At the rear of a motor shaft that turns at up to 6,000 rpm, this hub carries a glass code disc, 13.4 mm across with a 5 mm bore and 0.5 mm thick, and a turn-counting magnet of 3 mm by 1 mm, magnetised across. Measured rearward from the shaft's last shoulder, the shaft is 2.98 mm across and ends at 3.0 mm, the disc's front must lie at 3.5 mm, and a sensor chip begins at 5.0 mm. On the way the hub passes a 4.6 mm bore, a rubber lip of 3.9 mm bore at 2.4 to 2.65 mm, and then a recess 8 mm across that ends at 3.2 mm; the disc must be free to be centred by its own tracks, and 10,000 hubs are needed a year.

The disc's distance from the shoulder depends on this piece alone, so the face that meets the shoulder and the 3 mm bore are turned in one chucking. Brass cuts cleanly and doesn't disturb the magnet's field. The 0.02 mm of play on the shaft is filled with retaining compound.

The neck is 4.2 mm across. It turns 0.2 mm clear of the bore and stretches the lip by 0.15 mm all round. A flange of 7 mm fits in the recess with 0.5 mm to spare and puts the disc at 3.5 mm.

Beyond it, a 4.8 mm seat leaves 0.1 mm round the disc's bore, so the disc can be shifted until its tracks run true and then glued to the flange. The seat ends at 4.3 mm, 0.7 mm short of the chip. The bore goes right through, and the magnet sits in its end, flush and held by the same diameter as the shaft.

The part in build123d (millimetres):

```python
"""Encoder hub."""

from build123d import *

edge_break = 0.2
encoder_bore = 3
code_bore = 5
hub_neck_d, hub_neck, encoder_hub_d, hub_flange_t = 4.2, 3, 7, 0.5
disc_seat_d, disc_seat_h = code_bore - 0.2, 0.8  # the play lets the disc be centred by its tracks
encoder_hub_len = hub_neck + hub_flange_t


def half_section(*points):
    """The section of a round piece, from (radius, z) points."""
    with BuildSketch(Plane.XZ) as section:
        with BuildLine():
            Polyline(*points, close=True)
        make_face()
    return section.sketch


top, bore, neck = encoder_hub_len + disc_seat_h, encoder_bore / 2, hub_neck_d / 2
with BuildPart() as hub:
    revolve(half_section((bore + edge_break, 0), (neck - edge_break, 0), (neck, edge_break), (neck, hub_neck), (encoder_hub_d / 2, hub_neck), (encoder_hub_d / 2, encoder_hub_len),
                         (disc_seat_d / 2, encoder_hub_len), (disc_seat_d / 2, top - edge_break), (disc_seat_d / 2 - edge_break, top), (bore, top), (bore, edge_break)), Axis.Z)

result = hub.part
```
